We need the inner chassis of a 31 g toy helicopter, 500,000 a year. Take the mast as z, the back as +y, and z = 0 at the lower mast bush's outer face. Two bushes (3.2 mm across, 3 long, flange 4.2 x 0.5) have outer faces at z = 0 and 32.9 and take 0.4 N of lift. A 7 x 20 mm motor, shaft down and shedding 1 W, stands on (0, 8.2, 0.9). Gears hang below z = 0, to 6 mm round the mast and 4.9 mm round 1 mm pins at (5.0, 5.2) and (6.2, -3.7). Their cover closes at z = -8, with 1.2 mm screws at (-7.8, -1.1) and (10.6, 1.4). A 22.5 x 5 x 15 mm cell stands in front, its back at y = -6. A board hangs at z = -18.9 from screws at x = ±14.8. The body's 2.6 mm spigots, along y, hold the chassis at x = ±19, z = 0.

One moulding holds bushes, pins and motor, so the gear centres don't depend on assembly. Nylon bears the motor's heat.

Everything grows up or down from a 0.9 mm deck, so the mould opens along the mast, and only the ears need side cores. The gear case hangs below, open for its cover, with walls 0.8 mm thick at the rim. The column is 4.8 mm across at the top and widens with 0.6° of draft. Its bore is straight at the two bush seats and narrows a little from each toward the middle, where the mould's pins meet.

The motor sits in a ring 3 mm high with a 6.93 mm bore. Above it three fingers reach 10 mm and press one rib each on the can, which leaves most of it bare to the air.

The cell's tray has a 13 mm back wall for the tape and 0.5 mm of room for the pouch to swell. Two tapered legs carry the board, and three eyes beside the case guide the wires.

The model, in CadQuery:

```python
"""Frame. Gear case, motor pocket, bearing column, cell tray, two ears and two legs in one moulding. The deck's underside is z = 0."""

from math import acos, asin, atan2, cos, degrees, radians, sin, tan
import cadquery as cq

PLAY = 0.2  # across a moulded running fit
KNURL_PRESS = 0.02
SEAT_PRESS = 0.01  # in the frame, as a share of the diameter
STRAIGHT_SEAT = 2.5  # a seat has no draft over this depth
POST_DRAFT = 0.6
CASE_DRAFT = 0.9
EAR_X = 19
SPIGOT_D = 2.6
PIN_D = 1
PIN_PLAY = 0.15
MODULE = 0.3
PRESSURE_ANGLE = 20
PINION, WHEEL, STEP, OUTPUT = (8, 0.35, 1.2), (30, 0, 1.2), (10, 0.3, 1.25), (38, -0.3, 0.9)  # teeth, profile shift, addendum
STEP_LONG = 3.1
WHEEL_BOSS = (2.2, 0.2)
CASE_Z, CASE_HIGH, CASE_WALL, CASE_ROOM, DECK_T = 26.6, 8, 0.8, 0.5, 0.9
DECK_Z = CASE_Z + CASE_HIGH
CASE_SCREW_SPAN, CASE_BOSS_D = (-7.9, 10.7), 2.8  # on the line from the mast through the wheels' mesh
PIN_BOSS = (3, 1.9)
PIN_SEATS = (1.9, 1.3)
MOTOR_OUT = 8.2
MOTOR_D = 7
POCKET_HIGH, POCKET_RING, POCKET_WALL, POCKET_GAP = 10, 3, 0.8, 5.2  # a ring and three fingers, between which the can lies bare
POCKET_PRESS, GRIP_RIB = 0.1, 0.8
COLUMN_D, COLUMN_TOP = 4.8, 67
BUSH_D = 3.2
BUSH_LONG = 3
BUSH_FLANGE = (4.2, 0.5)
ARM_HIGH, EAR_D, EAR_T = 4, 4.6, 1.5
LEG_X, LEG_D = 14.8, 2.5  # the two legs that carry the board
WIRE_EYES, WIRE_EYE = {"motor": (12.9, 4.2), "cell": (-11.4, -2.3), "lamp": (-11.4, 2.3)}, (2.2, 3.8)  # they keep the wires off gears and seam: bore, across
TRAY_Y, TRAY_WIDE, TRAY_T, TRAY_END_WIDE = -5, 11, 0.7, 3  # the cell's tray; its back wall's face is at TRAY_Y
TRAY_HIGH, TRAY_ROOM = (13, 8, 4), 0.5  # back, front and end walls; room for the pouch to swell
CASE_SCREW = (1.2, 5, 2.3, 1)
BOARD_T = 0.6
BOARD_Z = 15.1
CELL = (20, 5, 15)
CELL_STRIP = 2.5
CELL_X = -1
TAPE = (10, 1, 11)


def centres(one, other):
    """The distance between two gears in mesh."""
    pressure = working = radians(PRESSURE_ANGLE)
    teeth = one[0] + other[0]
    for _ in range(20):
        working -= (tan(working) - working - tan(pressure) + pressure - 2 * tan(pressure) * (one[1] + other[1]) / teeth) / tan(working) ** 2
    return MODULE * teeth / 2 * cos(pressure) / cos(working)


def polar(radius, angle):
    return radius * cos(radians(angle)), radius * sin(radians(angle))


TRANSFER_OUT = centres(STEP, OUTPUT)
A_ANGLE = 90 - degrees(acos((TRANSFER_OUT**2 + MOTOR_OUT**2 - centres(PINION, WHEEL) ** 2) / (2 * TRANSFER_OUT * MOTOR_OUT)))
B_ANGLE = A_ANGLE - 2 * degrees(asin(centres(WHEEL, WHEEL) / 2 / TRANSFER_OUT))
MOTOR_AT, A_AT, B_AT = (0, MOTOR_OUT), polar(TRANSFER_OUT, A_ANGLE), polar(TRANSFER_OUT, B_ANGLE)
MESH_ANGLE = (A_ANGLE + B_ANGLE) / 2
CASE_SCREWS = [polar(out, MESH_ANGLE) for out in CASE_SCREW_SPAN]
BOARD_TOP = BOARD_Z + BOARD_T
CELL_Y = TRAY_Y - TAPE[1] - CELL[1] / 2


def tip_radius(gear):
    return MODULE * (gear[0] / 2 + gear[2])


def case_outline(grow):
    """The gear case seen from above: the hull round its gears."""
    rounds = [(cq.Vector(*at), tip_radius(gear) + CASE_ROOM + grow + more) for at, gear, more in (((0, 0), OUTPUT, 0), (B_AT, WHEEL, 0), (A_AT, WHEEL, 0), (MOTOR_AT, PINION, 0.6))]
    corners = []
    for (a, ra), (b, rb) in zip(rounds, rounds[1:] + rounds[:1]):
        out = cq.Vector(*polar(1, degrees(atan2(b.y - a.y, b.x - a.x) - acos((ra - rb) / (b - a).Length))))
        corners.append((a + out * ra, b + out * rb, out))
    first = corners[-1][1]
    outline = cq.Workplane("XY").moveTo(first.x, first.y)
    for (_, _, before), (start, on, after), (at, radius) in zip(corners[-1:] + corners, corners, rounds):
        middle = at + (before + after).normalized() * radius
        outline = outline.threePointArc((middle.x, middle.y), (start.x, start.y)).lineTo(on.x, on.y)
    return outline.close()


def tapered(d, high, draft=CASE_DRAFT):
    """The two radii and the height of a round post with draft that is d across at its free end."""
    return d / 2 + high * tan(radians(draft)), d / 2, high


def motor_seat():
    """A ring grips the can's front end. Above it three fingers stand clear of the can, and spring a straight rib each against it."""
    seat, clear = MOTOR_D * (1 - SEAT_PRESS) / 2, MOTOR_D / 2 + PLAY
    room = (
        cq.Workplane("XZ")
        .polyline([(0, 0), (seat, 0), (seat, POCKET_RING - 0.5), (clear, POCKET_RING), (tapered(2 * clear, POCKET_HIGH - POCKET_RING)[0], POCKET_HIGH), (0, POCKET_HIGH)])
        .close()
        .revolve(360, (0, 0, 0), (0, 1, 0))
    )
    ribs = (
        cq.Workplane("XY")
        .polarArray((MOTOR_D - POCKET_PRESS + GRIP_RIB) / 2, -90, 360, 3)
        .circle(GRIP_RIB / 2)
        .extrude(POCKET_HIGH - 0.2)
        .edges(">Z")
        .chamfer(0.3)
    )
    room = room.cut(ribs)
    gap = (
        cq.Workplane("XY", origin=(0, MOTOR_D / 2, POCKET_RING + 0.2))
        .rect(POCKET_GAP, MOTOR_D)
        .extrude(POCKET_HIGH, taper=-CASE_DRAFT)
    )
    for angle in (0, 120, 240):
        room = room.union(gap.rotate((0, 0, 0), (0, 0, 1), angle))
    return room


def wheel_post(at, angle):
    """Half a post, on the side of a gear pin that faces away from the mast; a wheel's thrust boss runs on its end."""
    radius = PIN_BOSS[0] / 2
    plane = cq.Plane(origin=(*at, 0), xDir=(*polar(1, angle), 0), normal=(0, 0, 1))
    return cq.Workplane(plane).moveTo(0, -radius).threePointArc((radius, 0), (0, radius)).close()


def cell_tray():
    """A floor, a back wall for the tape, a front wall and two end walls. The floor's underside is z = 0."""
    front = CELL_Y - CELL[1] / 2 - TRAY_ROOM
    ends = (CELL_X - CELL[0] / 2 - CELL_STRIP - TRAY_ROOM, CELL_X + CELL[0] / 2 + TRAY_ROOM)
    thick = [TRAY_T + 2 * high * tan(radians(POST_DRAFT)) for high in TRAY_HIGH]
    walls = [((CELL_X, TRAY_Y + thick[0] / 2), (TRAY_WIDE, thick[0]), TRAY_HIGH[0]), ((CELL_X, front - thick[1] / 2), (TRAY_WIDE, thick[1]), TRAY_HIGH[1]),
             *(((x + way * thick[2] / 2, CELL_Y), (thick[2], TRAY_END_WIDE), TRAY_HIGH[2]) for x, way in zip(ends, (-1, 1)))]
    deep = TRAY_Y - front + thick[1]
    tray = (
        cq.Workplane("XY")
        .moveTo(CELL_X, TRAY_Y - deep / 2)
        .rect(TRAY_WIDE, deep)
        .extrude(DECK_T)
        .moveTo(sum(ends) / 2, CELL_Y)
        .rect(ends[1] - ends[0] + 2 * thick[2], TRAY_END_WIDE)
        .extrude(DECK_T)
    )
    for at, size, high in walls:
        tray = tray.union(cq.Workplane("XY", origin=(*at, DECK_T)).rect(*size).extrude(high, taper=POST_DRAFT))
    return tray


column, leg = COLUMN_TOP - DECK_Z, DECK_Z - BOARD_TOP
legs = [(way * LEG_X, 0) for way in (-1, 1)]

frame = case_outline(CASE_WALL + 0.1).extrude(DECK_T, taper=2 * CASE_DRAFT)
frame = frame.union(case_outline(CASE_WALL + 0.1).extrude(CASE_HIGH, taper=CASE_DRAFT).mirror("XY"))
for (x, _), way in zip(CASE_SCREWS, (-1, 1)):
    arm = (
        cq.Workplane("XZ")
        .moveTo((x + way * EAR_X) / 2, 0)
        .rect(EAR_X - abs(x), ARM_HIGH)
        .extrude(EAR_T / 2, both=True)
        .moveTo(way * EAR_X, 0)
        .circle(EAR_D / 2)
        .extrude(EAR_T / 2, both=True)
    )
    bore = cq.Workplane("XZ").moveTo(way * EAR_X, 0).circle((SPIGOT_D + PIN_PLAY) / 2).extrude(EAR_T, both=True)
    frame = frame.union(arm.cut(bore))
frame = frame.cut(case_outline(0).extrude(CASE_HIGH, taper=CASE_DRAFT).translate((0, 0, -CASE_HIGH)))

for places, d, long in ((CASE_SCREWS, CASE_BOSS_D, CASE_HIGH), (legs, LEG_D, leg)):
    frame = frame.union(cq.Workplane("XY").pushPoints(places).circle(tapered(d, long, POST_DRAFT)[0]).extrude(DECK_T))
    for x, y in places:
        frame = frame.union(cq.Workplane(obj=cq.Solid.makeCone(*tapered(d, long, POST_DRAFT), cq.Vector(x, y, 0), cq.Vector(0, 0, -1))))
        frame = frame.cut(cq.Workplane(obj=cq.Solid.makeCone(*tapered(0.75 * CASE_SCREW[0], CASE_SCREW[1] + 0.2), cq.Vector(x, y, -long))))

frame = frame.union(wheel_post(B_AT, B_ANGLE).extrude(WHEEL_BOSS[1] - STEP_LONG))
frame = frame.union(cq.Workplane(obj=cq.Solid.makeCone(*tapered(COLUMN_D, column, POST_DRAFT))))
frame = frame.union(cq.Workplane(obj=cq.Solid.makeCone(*tapered(MOTOR_D + 2 * POCKET_WALL + 3 * PLAY, DECK_T + POCKET_HIGH, POST_DRAFT), cq.Vector(*MOTOR_AT, 0))))
frame = frame.union(cq.Workplane("XY").pushPoints([A_AT, B_AT]).circle(PIN_BOSS[0] / 2).extrude(DECK_T + PIN_BOSS[1]))
frame = frame.union(cell_tray())

# webs from the column to the tray and to the pocket
for y, long in ((TRAY_Y + TRAY_T / 2, -TRAY_Y - 2.2), (2, 2.3)):
    frame = frame.union(cq.Workplane("XY", origin=(0, y + long / 2, DECK_T)).rect(1, long).extrude(POCKET_HIGH - 0.5, taper=POST_DRAFT))

eyes = cq.Workplane("XY").pushPoints(list(WIRE_EYES.values()))
frame = frame.union(eyes.circle(WIRE_EYE[1] / 2).extrude(DECK_T))
eyes = cq.Workplane("XY").pushPoints(list(WIRE_EYES.values()))
frame = frame.cut(eyes.circle(WIRE_EYE[0] / 2).extrude(DECK_T))

seat, flange = BUSH_D * (1 - SEAT_PRESS) / 2, BUSH_FLANGE[0] / 2 + PLAY / 2
frame = frame.cut(
    cq.Workplane("XZ")
    .polyline([(0, 0), (flange, 0), (flange, BUSH_FLANGE[1]), (seat, BUSH_FLANGE[1]), (seat, BUSH_LONG), (seat - 0.15, column / 2), (seat, column - STRAIGHT_SEAT), (seat, column), (0, column)])
    .close()
    .revolve(360, (0, 0, 0), (0, 1, 0))
)

frame = frame.cut(motor_seat().translate((*MOTOR_AT, DECK_T)))
frame = frame.cut(cq.Workplane("XY", origin=(*MOTOR_AT, 0)).circle(tip_radius(PINION) + 0.3).extrude(DECK_T))
frame = frame.cut(cq.Workplane("XY").pushPoints([A_AT, B_AT]).circle((PIN_D - KNURL_PRESS) / 2).extrude(PIN_SEATS[0]))
frame = frame.cut(cq.Workplane("XY", origin=(*B_AT, 0)).circle((PIN_D + PLAY / 2) / 2).extrude(-STEP_LONG))

result = frame
```
